- Carries the 97 g flywheel of a hand-spun toy gyroscope at up to about 7,000 rpm.
- Positions along the axis, in mm from the outer face of the rear bearing:
  - rear bearing 0 to 3, front bearing 20.9 to 23.9, both bored 3.05 mm
  - flywheel hub 4.1 to 19.8, bored 3.00 mm
  - three plastic pinions, bored 1.96 ± 0.035 mm: −5.0 to −0.5, 24.4 to 28.9 and 31.7 to 36.2
- The middle pinion drives, with 0.025 N m and a 10 N tooth force at worst, centred at 27.4 mm.
- The front bearing is lowered over the shaft after the flywheel is on it. Nothing may scratch the bearings.
- Flywheel and pinions must not slip.
- 50,000 a year, lightly oiled, indoors.

Three pinions and a wheel must hold on one shaft that also runs in two bearings. I turn it from drawn 3 mm stainless bar, 41.2 mm long. The journals keep the bar's drawn size and finish, and both ends are turned down to 2 mm. Extruding them would take off 1 − 2²/3² = 56% of the section, where an open die manages about 30% in one blow, and would leave cones in place of square shoulders.

The steps make shoulders at −0.5 and 24.4 mm, so the rear pinion and the drive pinion are pressed home without a gauge. The thin ends carry knurls of 2.06 mm, which bite into the pinions yet pass through a 3.05 mm bearing without touching it.

The flywheel's knurl is 8 mm long and 3.06 mm across, which gives all of its interference. It lies between the two journals, so it never goes through a bearing.

The 2 mm end is the weak section. At 25 N mm it sees 16 × 25 / (π × 2³) = 16 MPa in shear, and the tooth force, 3 mm from the shoulder, bends it to 32 × 30 / (π × 2³) = 38 MPa. Both are low for this steel.

The model, in OpenSCAD:

```openscad
// Rotor shaft. The knurls of its thin ends pass through flywheel and eyelets without touching; that of the flywheel lies between the journals.
//
// The solid has z = 0 at its rear end, which is at -5.0 mm from the rear bearing's outer face.
// The constants in _Z count from a plane 16.4 mm in front of that face.

$fn = 96;
eps = 0.01;

EDGE_R = 0.5;
FRONT_SEAT_Z = 14.8;
REAR_SEAT_Z = -16.4;
FLOOR_Z = 4.5;
PINION_L = 4.5;
SHAFT_D = 3;
SHAFT_END_D = 2;
SHAFT_CHAMFER = 0.3;
STEP_CHAMFER = 0.15;
KNURL_RISE = 0.06;  // on the diameter; it is all the interference that the flywheel has
KNURL_L = 8;  // in the flywheel
EYELET_FLANGE = [6, 0.4];
EYELET_SEAT = 3;
WASHER = [3.2, 7, 0.5];  // ISO 7089 M3
END_PLAY = 0.2;  // at each end
PINION_GAP = 0.5;  // equal at both ends
THRUST_STACK = EYELET_FLANGE[1] + END_PLAY + WASHER[2];
FLYWHEEL_FRONT_Z = FLOOR_Z - THRUST_STACK;
SHAFT_Z = [REAR_SEAT_Z - PINION_GAP - PINION_L, FRONT_SEAT_Z + PINION_GAP + PINION_L];
JOURNALS_Z = [REAR_SEAT_Z - PINION_GAP, FLOOR_Z + EYELET_SEAT + PINION_GAP];  // the shoulders on which two of the pinions stop
ROTOR_KNURL_Z = [FLYWHEEL_FRONT_Z - EDGE_R - KNURL_L, FLYWHEEL_FRONT_Z - EDGE_R];
END_KNURLS_Z = [
    [SHAFT_Z[0] + EDGE_R, JOURNALS_Z[0] + eps],
    [JOURNALS_Z[1] - eps, SHAFT_Z[1] - EDGE_R]
];

// Half section, with the axis along y
module shaft(diameter, span, knurls = [], edge = SHAFT_CHAMFER) {
    r = diameter / 2;
    polygon([
        [0, span[0]],
        [r - edge, span[0]],
        [r, span[0] + edge],
        [r, span[1] - edge],
        [r - edge, span[1]],
        [0, span[1]]
    ]);
    for (knurl = knurls)
        translate([0, knurl[0]])
            square([(diameter + KNURL_RISE) / 2, knurl[1] - knurl[0]]);
}

translate([0, 0, -SHAFT_Z[0]])
    rotate_extrude()
        union() {
            shaft(SHAFT_END_D, SHAFT_Z, END_KNURLS_Z);
            shaft(SHAFT_D, JOURNALS_Z, [ROTOR_KNURL_Z], STEP_CHAMFER);
        }
```
